- One of two blades on a toy quadcopter's rotor that turns anticlockwise, seen from above. Four per craft, 240,000 a year.
- Datum: the pivot's axis at the lower face of the motor's cap, 5.5 mm from the shaft. The second blade pivots opposite.
- Pivot: a screw with a 3 mm shoulder, 4.5 mm long below the cap, then a head 4 mm across and 1.2 mm high. The blade must swing freely, so that it folds by hand and is flung out in flight. 0.3 mm of end play is wanted.
- Each rotor lifts 0.52 N at 7,950 rpm and 0.9 N at 10,400 rpm.
- The nearest obstacle at blade level is 69 mm from a shaft. All rotors have the same diameter.
- Blades of the other hand carry one raised dot. Users must not confuse the two.
- It hits furniture now and then.

Hover power falls as the rotor grows, so the blade reaches 58.5 mm from its pivot. That makes a 128 mm rotor and leaves about 5 mm to the nearest obstacle. Nylon 6 is tough enough for knocks and fills the thin section in moulding.

The chord is widest, 15 mm, at 22 mm from the pivot. The twist follows a pitch of 60 mm, about 19° there and 8.5° at the tip. Thickness falls from 1.6 mm near the root to 0.8 mm at the tip, and the edges stay 0.6 mm thick so that they fill and are not sharp.

At 10,400 rpm the blade, 0.76 g centred 31 mm from the shaft, pulls 28 N. The neck beside the eye, about 4.5 × 1.25 mm, bears this at 5 MPa; lift bends it too, which is to be tested. The eye is 5.8 mm across and 5.4 mm high, with a 3.2 mm bore; a recess 1.2 mm deep takes the screw's head and leaves 4.2 mm on the 4.5 mm shoulder. Two raised dots underneath mark its hand.

The model, in build123d:

```python
"""Anticlockwise blade."""

import math
from itertools import pairwise
from build123d import *

RIB_DRAFT = 0.6
DOTS, DOT_D, DOT_H, DOT_PITCH = {-1: 1, 1: 2}, 1.2, 0.3, 2.4  # raised on blades and beside their motors: one clockwise, two anticlockwise
PIVOT_R = 5.5
ROOT_D = 5.8
ROOT_H = 5.4
ROOT_SINK = 1.2
SHOULDER_D = 3
BLADE_HEAD = (4, 1.2)
BLADE_PITCH = 60
BLADE = [(1.5, 4.2, 2.1, 2.9, 1.6, 0), (6, 5.4, 2.6, 2.9, 1.5, 0.3), (13, 11.2, 4.6, 3.4, 1.2, 0.8), (22, 15, 5.8, 4.1, 1.1, 1),
         (36, 13.8, 5.2, 4.1, 1.0, 1), (50, 10, 3.4, 3.9, 0.9, 1), (58.5, 5.8, 0.8, 3.8, 0.8, 1)]  # a 128 rotor clears the camera by 5
BLADE_EDGE = 0.6
UP = Vector(0, 0, 1)


def tan(degrees):
    return math.tan(math.radians(degrees))


def row_at(rows, y):
    """The row at y, on curves that pass through the given rows and never overshoot them."""
    rates = [[(v - u) / (b[0] - a[0]) for u, v in zip(a, b)] for a, b in pairwise(rows)]
    slopes = [rates[0], *([2 * p * q / (p + q) if p * q > 0 else 0 for p, q in zip(a, b)] for a, b in pairwise(rates)), rates[-1]]
    k = max([0] + [i for i in range(len(rows) - 1) if rows[i][0] <= y])
    h = rows[k + 1][0] - rows[k][0]
    t = (y - rows[k][0]) / h
    return [(1 + 2 * t) * (1 - t) ** 2 * a + t * (1 - t) ** 2 * h * p + t * t * (3 - 2 * t) * b + t * t * (t - 1) * h * q
            for a, b, p, q in zip(rows[k], rows[k + 1], slopes[k], slopes[k + 1])]


def peg(x, y, foot, tip, d, draft=RIB_DRAFT):
    """A round boss or core pin that is d across at its tip and thickens toward its foot."""
    length, way = abs(foot - tip), math.copysign(1, foot - tip)
    plane = Plane((x, y, tip), z_dir=(0, 0, way))
    return Solid.make_cone(d / 2, d / 2 + length * tan(draft), length, plane) if draft else Solid.make_cylinder(d / 2, length, plane)


def dots(sense, at, way):
    """The mark of a rotor's sense: a row of dots about a point of a face that looks down."""
    places = [Vector(at) + Vector(way) * DOT_PITCH * (k - (DOTS[sense] - 1) / 2) for k in range(DOTS[sense])]
    return [peg(p.X, p.Y, p.Z + 0.4, p.Z - DOT_H, DOT_D, 10) for p in places]


def blade_sections():
    """For each station: leading edge, crest and trailing edge of the mean line, and the thickness."""
    for k in range(13):
        x, chord, ahead, drop, thick, share = row_at(BLADE, BLADE[0][0] + (BLADE[-1][0] - BLADE[0][0]) * k / 12)
        rise = math.tan(share * math.atan(BLADE_PITCH / (2 * math.pi * (x + PIVOT_R)))) * chord / 2
        yield Vector(x, ahead, rise - drop), Vector(x, ahead - 0.42 * chord, 0.16 * rise - drop + 0.09 * chord * share), Vector(x, ahead - chord, -rise - drop), thick


sense = 1

wires = []
for lead, crest, trail, thick in blade_sections():
    edge, belly = UP * (BLADE_EDGE / 2), UP * (thick - BLADE_EDGE / 2)
    wires.append(Wire([Edge.make_bezier(lead + edge, crest + belly, trail + edge), Edge.make_line(trail + edge, trail - edge),
                       Edge.make_bezier(trail - edge, crest - belly, lead - edge), Edge.make_line(lead - edge, lead + edge)]))
with BuildPart() as blade:
    add(Solid.make_loft(wires))
    with BuildSketch(Plane.XZ):
        Polygon((0, 0), (ROOT_D / 2 - 0.15, 0), (ROOT_D / 2, -BLADE[0][3]), (ROOT_D / 2 - 0.02, -ROOT_H), (0, -ROOT_H), align=None)
    revolve()
    with Locations(Plane((0, 0, -ROOT_H), z_dir=-UP)):
        CounterBoreHole(SHOULDER_D / 2 + 0.1, BLADE_HEAD[0] / 2 + 0.1, ROOT_SINK, ROOT_H)
    lead, crest, trail, thick = list(blade_sections())[6]
    add(dots(sense, (lead + crest * 2 + trail) / 4 - UP * (thick / 2), (1, 0, 0)))

result = blade.part
```
